The driven gear on a granule spreader's disc shaft cuts the motor's 4,080 rpm to 1,100 rpm and passes on 0.9 N m, 1.5 N m at peak. It meshes with a brass pinion of module 1 with 17 teeth, 40 mm from the shaft's axis. Heights count from the top of the shaft's lower bearing: the pinion's face runs from 2 to 10 mm, a plate over part of the wheel begins at 12 mm, and a 3 mm cross pin, 16 mm long, passes through the 9.96 mm shaft at 14 mm. Two chutes stand 35.5 mm from the axis. The case is sealed but gets no regular oil, and 300 wheels are made a year.

The speeds ask for a ratio of 3.7, and the 40 mm centre distance then gives 63 teeth. The wheel is 65 mm over its teeth, which leaves 3 mm to the chutes.

Acetal runs on brass without oil. At 1.5 N m the teeth see 1.5 / 0.0315 = 48 N; over a 6 mm face that is about 19 MPa at the root, which acetal stands as a peak. The pinion is wider than this face, so small errors in height don't matter. A backlash of 0.25 mm leaves room for the plastic to swell.

An 18 mm hub rises above the toothed part to take the cross pin, which bears on 3 mm of acetal at each side, at about 13 MPa. For 300 a year a mould isn't worth its cost: the wheel is turned, reamed to 10 mm, hobbed on that bore so the teeth run true, and cross-drilled.

The model, in FreeCAD:

```python
"""Disc wheel. z = 0 is its lower face, 3 mm above the top of the shaft's lower bearing.

WHEEL_Z and WHEEL_PIN_Z are heights above the ground, which lies 54 mm below the top of that bearing.
"""

import math
import FreeCAD as App
import Part
from FreeCAD import Vector

MODULE = 1
WHEEL_TEETH = 63
WHEEL_Z = 57
WHEEL_T = 6
WHEEL_PIN_Z = 68


def polar(r, degrees):
    return r * math.cos(math.radians(degrees)), r * math.sin(math.radians(degrees))


def rod(a, b, d):
    axis = Vector(*b) - Vector(*a)
    return Part.makeCylinder(d / 2, axis.Length, Vector(*a), axis)


def bore(x, y, z0, z1, d):
    return rod((x, y, z0), (x, y, z1), d)


def gear_face(module, teeth, backlash):
    """Involute teeth of 20 degrees, one of them on +x."""
    pitch = module * teeth / 2
    base, tip, root = pitch * math.cos(math.radians(20)), pitch + module, pitch - 1.25 * module
    involute = lambda r: math.tan(math.acos(min(base / r, 1))) - math.acos(min(base / r, 1))
    half = lambda r: math.degrees((math.pi * module - backlash) / 4 / pitch + involute(pitch) - involute(r))
    low, edges = max(base, root), []
    for k in range(teeth):
        at = lambda r, side, tooth=k: Vector(*polar(r, 360 * tooth / teeth + side * half(r)), 0)
        if low > root:
            edges.append(Part.makeLine(at(root, -1), at(low, -1)))
        edges.append(Part.Arc(at(low, -1), at((low + tip) / 2, -1), at(tip, -1)).toShape())
        edges.append(Part.makeLine(at(tip, -1), at(tip, 1)))
        edges.append(Part.Arc(at(tip, 1), at((low + tip) / 2, 1), at(low, 1)).toShape())
        if low > root:
            edges.append(Part.makeLine(at(low, 1), at(root, 1)))
        edges.append(Part.makeLine(at(root, 1), at(root, -1, k + 1)))
    return Part.Face(Part.Wire(edges))


BACKLASH = 0.25
WHEEL_HUB_D = 18
WHEEL_HUB = 15
WHEEL_BORE = 10

part = gear_face(MODULE, WHEEL_TEETH, BACKLASH).extrude(Vector(0, 0, WHEEL_T))
part = part.fuse(bore(0, 0, WHEEL_T, WHEEL_HUB, WHEEL_HUB_D))
part = part.cut(bore(0, 0, -1, WHEEL_HUB + 1, WHEEL_BORE))
part = part.cut(rod((0, -10, WHEEL_PIN_Z - WHEEL_Z), (0, 10, WHEEL_PIN_Z - WHEEL_Z), 3))

result = part.removeSplitter()
Part.show(result)
```
